The two carts under a tube furnace share one frame, a 600 mm cube on castors. This part is the upright at each of its corners.

Heights count from the top of the castor pad, which covers the upright's foot. Hollow rails, 30 mm square, meet two adjacent sides of the upright and are centred on it, with their axes at 15 and 585 mm. The lower rails are vented to the cart's inside. A 2 mm cap ends level with the upper rails at 600 mm. The cart's panels lie flush with the upright's outer faces.

The machine weighs up to 320 kg. On an uneven floor a cart can rock onto two opposite wheels, which puts 800 N through one upright. That wheel may touch the floor up to 72 mm to the side of the upright's axis.

Dry laboratory; eight to a machine, 480 a year.

The upright only has to join rails of 30 mm square and carry a castor, so I saw it from 30 x 30 x 1.5 square tube in S235, which welds well. The same section as the rails gives flush faces for the panels. The length is 598 mm, and the 2 mm cap makes up the 600.

The castor's offset matters more than the direct load. 800 N x 72 mm gives 58 N·m across the tube's diagonal. With the direct load that makes about 60 MPa at the corner, against a yield of 235 MPa.

Pad and cap shut both ends once they are welded on, and the trapped air would blow through the last weld. A 3 mm hole in one wall, 15 mm from the foot, lets it out. It lies on the lower rail's axis, so it opens into that vented rail and is hidden. The tube is square, so it can be turned to face a rail at any corner. One piece therefore serves all eight places.

The part in FreeCAD (millimetres):

```python
"""Cart post."""

import FreeCAD as App
import Part
from FreeCAD import Vector

WELD_VENT = 3  # lets the air out of a tube that is welded shut
CART = 600
CART_TUBE, CART_WALL = 30, 1.5
TOP_T = 2


def slab(size, start, end, r):
    """Rectangular pads or windows, with corners of radius r."""
    w, h = size
    box = Part.makeBox(w, h, end - start, Vector(-w / 2, -h / 2, start))
    corners = [e for e in box.Edges if abs(e.CenterOfMass.z - (start + end) / 2) < 1e-3]
    return box.makeFillet(r, corners)


def box_tube(w, h, wall, start, end):
    outer = slab((w, h), start, end, 1.5 * wall)
    inner = slab((w - 2 * wall, h - 2 * wall), start, end, 0.5 * wall)
    return outer.cut(inner)


post = box_tube(CART_TUBE, CART_TUBE, CART_WALL, 0, CART - TOP_T)
vent = Part.makeCylinder(WELD_VENT / 2, CART_TUBE, Vector(0, 0, CART_TUBE / 2), Vector(1, 0, 0))
post = post.cut(vent)

result = post
Part.show(result)
```
